In a turnbuckle for shade sails, this part turns by hand or spanner and draws two threaded rods towards each other along one axis. The rods are 5/8-11 UNC, one right-hand and one left-hand, with 55 µm of hot-dip zinc and a 1.5 mm chamfer at the tip; measured from the part's middle, their tips travel from 0 to 152 mm each way, their wider necks come as near as 185 mm, and at full reach each rod still needs 24 mm of full thread engaged, with an inspector able to see when a tip has gone too far. It carries 15.6 kN in tension and must not break below 70 kN, takes 77 N·m from a 1 1/16 in spanner and about 47 N·m from a 10 mm screwdriver used as a lever, and lives in sea air; we need 20,000 a year.

The tips have to be seen, so I join two tapped heads by two rails with an open window, 304.8 mm long and 20 mm wide. It is one drop forging in C45, normalised and hot-dip galvanized, parted through both rails and two corners of each hexagon. The heads are 26.2 mm across flats for the spanner. They hold 28.7 mm of full thread when the tips are level with their inner ends, and the body's 366 mm length stays clear of the necks.

The rails are 9.25 mm thick and 19 mm deep. Together they have 292 mm², so 70 kN gives 240 MPa. The depth is for the screwdriver, which I estimate brings the outermost fibre to about 390 MPa, where normalised C45 may already yield a little.

Both heads are drilled and tapped after the bath, in one loading so that they line up, and 0.5 mm oversize to make room for the rods' zinc. Those threads are left bare.

The model, in CadQuery:

```python
"""Body."""

from math import cos, radians, sqrt, tan
import cadquery as cq

inch = 25.4
body_draft = 7
thread_d = 5 / 8 * inch
window_len, window_w, window_r, window_edge_r = 12 * inch, 20, 5, 1.5
head_af, head_len, head_setback = 26.2, 1.25 * inch, 0.2  # takes a 1 1/16 in spanner, as forged and galvanized
head_corner_r, head_dome_r, head_edge_r, head_blend = 3, 40, 2, 4
body_len, body_w = window_len + 2 * head_len, 38.5
rail_len, rail_nose, rail_angle, rail_bend_r, rail_crown = 304, 15, 30, 12, 4.5
rail_depth = 19  # bears a screwdriver through the window
mouth_d = 19  # countersink


def head_forging():
    """The front half of the body's upper head: a hexagon with a domed end."""
    base_z = window_len / 2 + head_setback
    shoulder_z = body_len / 2 - head_dome_r + sqrt(head_dome_r**2 - (body_w / 2) ** 2)
    hexagon = (
        cq.Workplane("XY")
        .polygon(6, head_af / cos(radians(30)))
        .extrude(body_len)
        .edges("|Z")
        .fillet(head_corner_r)
    )
    dome = (
        cq.Workplane("XZ")
        .moveTo(-body_w / 2, base_z)
        .lineTo(body_w / 2, base_z)
        .lineTo(body_w / 2, shoulder_z)
        .threePointArc((0, body_len / 2), (-body_w / 2, shoulder_z))
        .close()
        .extrude(head_af / 2 + 1, taper=body_draft)
    )
    return (
        hexagon.intersect(dome)
        .faces("<Z or >Z")
        .edges()
        .filter(lambda e: e.Center().y < -0.1)
        .fillet(head_edge_r)
    )


def body_forging():
    nose_x, nose_z = body_w / 2 - rail_nose * tan(radians(rail_angle)), rail_len / 2 + rail_nose
    head = head_forging()

    # Rails, crowned outside
    outline = [
        (-nose_x, -nose_z),
        (nose_x, -nose_z),
        (body_w / 2, -rail_len / 2),
        (body_w / 2, rail_len / 2),
        (nose_x, nose_z),
        (-nose_x, nose_z),
        (-body_w / 2, rail_len / 2),
        (-body_w / 2, -rail_len / 2),
        (-nose_x, -nose_z),
    ]
    rails = (
        cq.Workplane("XZ")
        .placeSketch(cq.Sketch().polygon(outline).vertices("<X or >X").fillet(rail_bend_r))
        .extrude(rail_depth / 2, taper=body_draft)
        .faces("<Y")
        .edges("not |X")
        .fillet(rail_crown)
    )

    # Window
    window = (
        cq.Workplane("XZ")
        .placeSketch(cq.Sketch().rect(window_w, window_len).vertices().fillet(window_r))
        .extrude(rail_depth, taper=-body_draft)
    )
    rails = rails.cut(window)
    window_edges = rails.faces("<Y").val().innerWires()[0].Edges()
    rails = rails.newObject(window_edges).fillet(window_edge_r)

    # Heads, blended into the rails
    heads = head.union(head.rotate((0, 0, 0), (0, 1, 0), 180))

    def at_joint(edge):
        """Whether the edge is where a head meets the rails."""
        middle = edge.positionAt(0.5)
        point = cq.Vertex.makeVertex(*middle.toTuple())
        return (
            middle.y < -0.01
            and point.distance(heads.val()) < 1e-3
            and point.distance(rails.val()) < 1e-3
        )

    front = rails.union(heads).edges().filter(at_joint).fillet(head_blend)
    return front.mirror("XZ", union=True)


body = body_forging()
for end in (1, -1):
    mouth = cq.Plane(origin=(0, 0, end * body_len / 2), xDir=(1, 0, 0), normal=(0, 0, end))
    body = (
        body.copyWorkplane(cq.Workplane(mouth))
        .pushPoints([(0, 0)])
        .cskHole(thread_d, mouth_d, 90, depth=head_len + window_r)
    )

result = body
```
